A 19 kg battery sits in the floor of a mobile robot and has to come out from below. Design the hatch that closes the opening and carries the pack.

Datum: the centre of the opening, on the underside of the floor. The opening is 304 long and 282 wide. M6 nuts are fixed in the floor at x ±163 and y −110, 0, 110. The battery's tray, 278 mm square, lies on the hatch, level with the floor's underside, and is held from above by four M3 screws at ±110, ±110.

Foam above the pack pushes down on it. With bumps, take 800 N in all, spread over the tray. The robot crosses sills, so nothing may hang more than 12 mm below the floor, screw heads included. The hatch is taken off on a lift by one person, who handles its edges. Dry indoor air. 50 a year.

Ribs would eat into the 12 mm of depth, so a flat plate does the work if it is stiff enough. It is laser-cut from 4 mm steel, 348 x 290 mm, and powder coated.

Treat it as a beam between the two screw rows, 326 mm apart, with the load on the tray's 278 mm in the middle. The moment is 800·(326/4 − 278/8) = 37,400 N mm and the section modulus 290·4²/6 = 773 mm³, so the stress is 48 MPa. The sag is about 1.3 mm, which the foam follows. Aluminium of that thickness would sag three times as much.

The plate overlaps the opening by 22 mm at the ends, where the six M6 screws sit, and by 4 mm along the sides. Plate and button heads together hang 7.3 mm down. The tray's four M3 threads are cut straight into the steel, so tray and battery come down with the hatch. Together they weigh about 23 kg, and the plate has nothing to hang by once its six screws are out: a lift table must bear it before they are undone, through a block 250 mm square and 100 mm high under its middle, which leaves the screw heads free for the key. The corners have an 8 mm radius, and the edge is broken on the mill for the hands that hold it.

The part in CadQuery (millimetres):

```python
"""Battery hatch. The floor's underside, the brief's datum, is at z = 88 here; z points up."""

import cadquery as cq

TUB_T = 4
TUB_LOW = 88
HATCH, HATCH_OPENING, HATCH_SCREW_Y = (348, 290), (304, 282), (-110, 0, 110)  # under the battery
CLEAR = {2: 2.4, 2.5: 2.9, 3: 3.4, 4: 4.5, 5: 5.5, 6: 6.6, 8: 9}

HATCH_SCREWS = [(end * (HATCH[0] + HATCH_OPENING[0]) / 4, y) for end in (-1, 1) for y in HATCH_SCREW_Y]

hatch = (
    cq.Workplane("XY", origin=(0, 0, TUB_LOW - TUB_T))
    .rect(*HATCH)
    .extrude(TUB_T)
    .edges("|Z")
    .fillet(8)
    .faces(">Z")
    .workplane(origin=(0, 0, TUB_LOW))
    .pushPoints(HATCH_SCREWS)
    .hole(CLEAR[6])
    .faces(">Z")
    .workplane(origin=(0, 0, TUB_LOW))
    .rarray(220, 220, 2, 2)
    .hole(3)
)

result = hatch
```
